- Job: holds the wound stator of an outer-rotor wheel motor on its fixed axle, and leads heat from the stator into the axle.
- Datum: axle axis, z = 0 at mid-stack.
- Stator stack: bore 88 mm (+0.025/-0.07), from z = -25 to 25, with a tab 5 mm wide and 1 mm high pointing inward at 180°.
- Axle: 35.04 mm seat, a collar face at z = 10 and a circlip face at z = -10. A key 10 mm wide and 20 mm long stands 3 mm proud at 0°.
- Four leads rise at radius 37 mm, at 60°, 90°, 120° and 280°, then bend outward and cross radius 43 mm just above z = 31. They must be tied down near z = 27.5.
- Room: past the stack's ends, stay inside radius 46.7 mm. A turning cover begins at z = -33 beyond radius 41 mm; its boss, inside radius 32 mm, reaches z = -17.
- Load: 80 N m peak; the stator loses about 190 W in continuous duty.
- 3,000 a year.

Torque and heat both have to cross from an 88 mm bore to a 35 mm axle, so the part is a drum, a web and a hub in one piece of aluminium. At 3,000 a year it is die-cast in A380, then machined where it fits.

The drum is turned to 88.06 mm, which is 0.024 to 0.141 mm tight in the stack. A lip of 87.2 mm guides the stack on, and a 93 mm ledge stops it at z = -25.

The tabs sit in a groove 5.1 mm wide and 1.1 mm deep. It would thin the wall, so a cast pad stands behind it.

At the key, 80/0.0175 = 4.6 kN presses on 3 × 20 mm, or 76 MPa. One of the six spokes backs the keyway, where the hub is thinnest.

The hub is 20 mm long and fills the space between collar and circlip. Each lead gets a pair of 2.5 mm holes in the lip for its lacing. Six tapered windows pierce the web.

The model, in build123d:

```python
"""Carrier."""

import functools
import math
from build123d import *

STOCK = 0.5  # on the castings' machined faces
DRAFT_IN, DRAFT_OUT, ROOT_R = 2.7, 2, 0.8
CHAMFER = 0.5
HUB_BORE_D = 35
HUB_L = 20
KEY_W = 10
KEY_RISE = 3.3
TEETH = 36
STATOR_BORE_D, STACK_PRESS = 88, 0.06
SHEET_T = 0.5
SHEETS = 100
STACK_L = SHEETS * SHEET_T
TAB_W, TAB_H, TAB_PLAY, TAB_ROOT_R = 5, 1, 0.1, 0.2
PAD_W, PAD_T, PAD_H = 14, 2.5, 28  # backs the groove for the tabs: width, rise from the wall, length to each side
CARRIER_WALL, CARRIER_WEB, CARRIER_HUB_D = 3.8, 4, 48
LIP_D, CARRIER_TOP = 87.2, 30  # guides the stack on, and the leads are laced to it
LACE_HOLE_D = 2.5
LACE_PITCH = 6
LACE_Z = 27.5
LEDGE_D, LEDGE_T = 93, 7
SPOKES, SPOKE_T, WINDOW_D, WINDOW_R = 6, 3, 9, 32
PHASE_TEETH = (6, 9, 12)
PITCH_ANGLE = 360 / TEETH
HALL_AT = 280


def tan(degrees):
    return math.tan(math.radians(degrees))


def section(points, plane=Plane.XZ):
    """A closed outline; a third number rounds that corner."""
    with BuildSketch(plane) as outline:
        Polygon(*[p[:2] for p in points], align=None)
        for u, v, radius in (p for p in points if len(p) == 3):
            fillet(outline.vertices().sort_by_distance((u, v, 0))[0], radius)
    return outline.sketch


CARRIER_D = STATOR_BORE_D + STACK_PRESS
CARRIER_FOOT = -STACK_L / 2 - LEDGE_T
CARRIER_OUTSIDE = [(LIP_D / 2, CARRIER_TOP), (LIP_D / 2, STACK_L / 2 + 1.2), (CARRIER_D / 2, STACK_L / 2 + 0.4), (CARRIER_D / 2, -STACK_L / 2), (LEDGE_D / 2 + 1, -STACK_L / 2)]
CARRIER_BORE = [(HUB_BORE_D / 2 + CHAMFER, HUB_L / 2), (HUB_BORE_D / 2, HUB_L / 2 - 2 * CHAMFER), (HUB_BORE_D / 2, -HUB_L / 2)]
TAB_AT = 180
RISER_ANGLES = [*(k * PITCH_ANGLE for k in PHASE_TEETH), HALL_AT]


@functools.cache
def carrier_casting():
    mouth, web, hub = STATOR_BORE_D / 2 - CARRIER_WALL + 0.8, CARRIER_WEB / 2, CARRIER_HUB_D / 2
    root, ledge = mouth - CARRIER_TOP * tan(DRAFT_OUT), -STACK_L / 2 + STOCK
    core = HUB_BORE_D / 2 - STOCK + 0.2
    with BuildPart() as casting:
        revolve(section([
            (core, HUB_L / 2 + STOCK), (hub, HUB_L / 2 + STOCK), (hub + 0.5, web, 1.5), (root, web, 1.5), (mouth, CARRIER_TOP, 0.8),
            (CARRIER_D / 2 + 0.3, CARRIER_TOP), (CARRIER_D / 2 + 0.3 + STACK_L * tan(0.7), ledge, 0.8), (LEDGE_D / 2, ledge), (LEDGE_D / 2 - LEDGE_T * tan(DRAFT_OUT), CARRIER_FOOT),
            (mouth + 0.4, CARRIER_FOOT), (root, -web, 1.5), (hub + 0.5, -web, 1.5), (hub, -HUB_L / 2), (core, -HUB_L / 2), (core - 0.55, 0)]), Axis.Z)
        with BuildSketch():
            with PolarLocations(root, 1, start_angle=TAB_AT):
                SlotOverall(PAD_W, 2 * PAD_T, rotation=90)
        extrude(amount=PAD_H, both=True, taper=DRAFT_OUT)
        fillet(casting.edges(Select.NEW), ROOT_R)
        with BuildSketch():
            with PolarLocations((hub + mouth) / 2, SPOKES):
                Rectangle(mouth - hub + 3, SPOKE_T + 0.8)
        extrude(amount=HUB_L / 2 - 1.5, both=True, taper=DRAFT_IN + 0.5)
        fillet(casting.edges(Select.NEW), ROOT_R)
        with BuildSketch():
            with PolarLocations(WINDOW_R, SPOKES, start_angle=180 / SPOKES):
                Circle(WINDOW_D / 2)
        extrude(amount=web + 1, both=True, taper=-6, mode=Mode.SUBTRACT)
    return casting.part


with BuildPart() as carrier:
    add(carrier_casting())
    revolve(section([*CARRIER_OUTSIDE, (CARRIER_OUTSIDE[-1][0], CARRIER_TOP)]), Axis.Z, mode=Mode.SUBTRACT)
    mouth = CARRIER_HUB_D / 2 + 1
    revolve(section([(0, HUB_L), (mouth, HUB_L), (mouth, HUB_L / 2), *CARRIER_BORE, (0, -HUB_L / 2)]), Axis.Z, mode=Mode.SUBTRACT)
    Box(HUB_BORE_D / 2 + KEY_RISE, KEY_W, HUB_L, align=(Align.MIN, Align.CENTER, Align.CENTER), mode=Mode.SUBTRACT)
    # Groove for the laminations' tabs
    with BuildSketch():
        with Locations(Rot(0, 0, TAB_AT) * Pos(STATOR_BORE_D / 2 - TAB_H - TAB_PLAY, 0)):
            RectangleRounded(LEDGE_D, TAB_W + TAB_PLAY, TAB_ROOT_R, align=(Align.MIN, Align.CENTER))
    extrude(amount=STACK_L, both=True, mode=Mode.SUBTRACT)
    # A pair of holes in the lip for each lead's lacing
    with Locations(*[Rot(0, 0, angle) * Plane.YZ.offset(LIP_D / 2).location * Pos(0, LACE_Z) for angle in RISER_ANGLES]):
        with GridLocations(LACE_PITCH, 0, 2, 1):
            Hole(LACE_HOLE_D / 2, CARRIER_WALL)

result = carrier.part
```
